Two matched angular-contact bearings, 20 x 42 x 12, sit back to back in a housing bored 42, with 36 between them. A turning spacer, 26 across and 36 long, keeps their inner rings apart. We need the still one that keeps the outer rings apart.

The housing's shoulder holds the far outer ring from 37 diameter outward; a screwed cap presses on the near one. The bearings come with a light preload ground in, and the spacers must not change it. The spindle carries a measuring load of at most 30 N, turns slowly and must run true. It is greased for life. Each machine has two such spindles: 24 pieces a year.

Any difference in length between the two spacers goes straight into the preload: a longer outer one tightens the pair, a shorter one slackens it. So its absolute length matters less than its match. I turn the ring from C45 bar and grind its ends on one chuck together with the inner spacer's, to one length within 0.002.

Outside it is 41.9, which slides into the 42 bore without helping to locate anything. The bore is 36, so it presses on the outer ring in nearly the same zone as the housing's shoulder, and the clamping force runs straight through. That leaves a wall of 2.95 and 5 mm of air to the turning spacer.

The outer edges are chamfered by 0.3, so that no burr there keeps the faces apart or scores the housing. The bore's two edges have the same 0.3 chamfer, because they lie on the outer rings' faces too, and a burr there would spoil the match of 0.002. The ring then bears from 36.6 diameter outward, which still covers all of the shoulder's zone from 37 to the outer chamfer.

The part in build123d (millimetres):

```python
"""Outer spacer."""

from build123d import *

BEARING, SPACER_L = (20, 42, 12), 36  # 7004


def shape(points, plane=Plane.XY, r=0):
    """A closed outline, with its corners rounded if r is given."""
    with BuildSketch(plane) as sketch:
        with BuildLine():
            Polyline(*points, close=True)
        make_face()
        if r:
            fillet(sketch.vertices(), r)
    return sketch.sketch


def contour(*points):
    """Half the section of a turned piece, as diameters and heights."""
    return shape([(d / 2, z) for d, z in points], Plane.XZ)


bore = 36
outside = BEARING[1] - 0.1

with BuildPart() as ring:
    revolve(contour((bore + 0.6, 0), (outside - 0.6, 0), (outside, 0.3), (outside, SPACER_L - 0.3), (outside - 0.6, SPACER_L),
                    (bore + 0.6, SPACER_L), (bore, SPACER_L - 0.3), (bore, 0.3)), Axis.Z)

result = ring.part
```
